Twenty times a year we need the small gear that a 12 mm gearmotor turns to close one finger of a robot hand. It drives a brass wheel of 34 teeth, module 0.5 and 3 mm face, whose axis is 12.75 mm from the motor's, and sits on a 3 mm shaft with a flat 1 mm from its axis, from 1.2 mm off the motor's face to the shaft's end at 4.2 mm. The motor gives 0.1 N m at 45 rpm and 0.23 N m at stall, and its gearbox stands no pressing force along the shaft.

The distance fixes the teeth: 2 × 12.75 / 0.5 - 34 = 17. That is also about the fewest that a 20° tooth form allows without undercut. The face is 3 mm, which matches the wheel and uses the whole flat.

At stall the teeth push with 0.23 / 0.00425 = 54 N, or about 120 MPa at the tooth's root. Free-cutting brass stands that, and at 45 rpm it runs well enough against the brass wheel.

Since nothing may be pressed onto this shaft, the bore is 3.03 mm and slides on. It is D-shaped, so the shaft's flat carries the torque, and retaining compound only takes up the play and keeps the gear from creeping off. About 2.1 mm of metal remains between bore and tooth roots.

The blank is turned, the bore broached and the teeth hobbed, thinned by 0.06 mm for backlash.

The part in CadQuery (millimetres):

```python
"""Finger pinion."""

import math
import cadquery as cq

FINE_MODULE = 0.5
FINE_PINION = 17
FINE_FACE = 3
FINE_BACKLASH = 0.06
MINI_SEAT = (3, 1, 0.03)


def spur_outline(module, teeth, backlash):
    """Involute teeth of 20 degrees, one centred on +x."""
    pitch, angle = module * teeth / 2, math.radians(20)
    base, root, tip = pitch * math.cos(angle), pitch - 1.25 * module, pitch + module
    involute = lambda a: math.tan(a) - a
    half = lambda r: (math.pi * module / 2 - backlash) / (2 * pitch) + involute(angle) - involute(math.acos(min(base / r, 1)))
    at = lambda r, a: (r * math.cos(a), r * math.sin(a))
    start, step = max(base, root), 2 * math.pi / teeth
    outline = cq.Workplane("XY").moveTo(*at(root, -half(start)))
    for k in range(teeth):
        mid = k * step
        if start > root:
            outline = outline.lineTo(*at(start, mid - half(start)))
        outline = (
            outline
            .threePointArc(at(pitch, mid - half(pitch)), at(tip, mid - half(tip)))
            .threePointArc(at(tip, mid), at(tip, mid + half(tip)))
            .threePointArc(at(pitch, mid + half(pitch)), at(start, mid + half(start)))
        )
        if start > root:
            outline = outline.lineTo(*at(root, mid + half(start)))
        outline = outline.threePointArc(at(root, mid + step / 2), at(root, mid + step - half(start)))
    return outline.close()


def flatted_bore(seat, length):
    """The bore for a shaft whose flat faces -x."""
    d, flat_at = seat[0] + seat[2], seat[1] + seat[2] / 2
    keep = cq.Workplane("XY").box(d, d, length, centered=(False, True, False)).translate((-flat_at, 0, 0))
    return cq.Workplane("XY").circle(d / 2).extrude(length).intersect(keep)


teeth = FINE_PINION
seat = MINI_SEAT

gear = spur_outline(FINE_MODULE, teeth, FINE_BACKLASH).extrude(FINE_FACE)
result = gear.cut(flatted_bore(seat, FINE_FACE))
```
